- A drone's camera head tilts in a one-piece aluminium yoke. A motor carries one side of the head; this piece carries the other.
- Datum: outer face of the yoke's web on the tilt axis, z inward toward the head.
- Yoke web: z 0 to 1.4, with a reamed bore of 8. Outside it is a recess 17 across and 1.8 deep, closed by a cap.
- Bearing in the head: bore 8, width 5, at z 2.2 to 7.2.
- The head is already between the yoke's arms when this piece is fitted.
- Motion: 165° of tilt, slow, with very little friction allowed.
- Load: half of a 123 g head, 0.6 N, and landing shocks.
- Weight counts, as small motors move the yoke.
- Outdoors, -20 to 50 °C; 3,000 a year.

The head is in place first, so the axle must enter from outside, through the yoke and into the bearing. That sets its order of diameters.

The inner end is 8.00 mm. It passes through the reamed bore and makes a push fit in the bearing, so no force goes through the balls. Behind it, over the web's thickness, the axle is 8.04 mm and presses into the yoke. A flange 12 mm across and 0.9 mm thick stops it at the right depth and stays under the cap. The tip is chamfered and ends 0.7 mm past the bearing.

A 4.4 mm bore takes out about 1 g and leaves a 1.8 mm wall, ample for 0.6 N. The piece is turned from 303 stainless bar, which cuts cleanly and needs no coating. One chucking keeps both seats true to each other.

CAD program (CadQuery, mm):

```python
"""Stub axle. Here z points outward, away from the head, and the outer face of the yoke's web lies at z = -0.6."""

import cadquery as cq

BEARING_688 = (8, 10.6, 16, 5)


def turned(profile):
    """A solid of revolution about z, from (radius, z) points."""
    return cq.Workplane("XZ").polyline(profile).close().revolve(360, (0, 0), (0, 1))


LEAD_WAY = 4.4


def stub_axle_profile():
    r, way = BEARING_688[0] / 2, LEAD_WAY / 2
    return [(way, 0.3), (6, 0.3), (6, -0.6), (r + 0.02, -0.6), (r + 0.02, -2), (r, -2.3), (r, -8.2), (r - 0.3, -8.5), (way, -8.5)]


result = turned(stub_axle_profile())
```
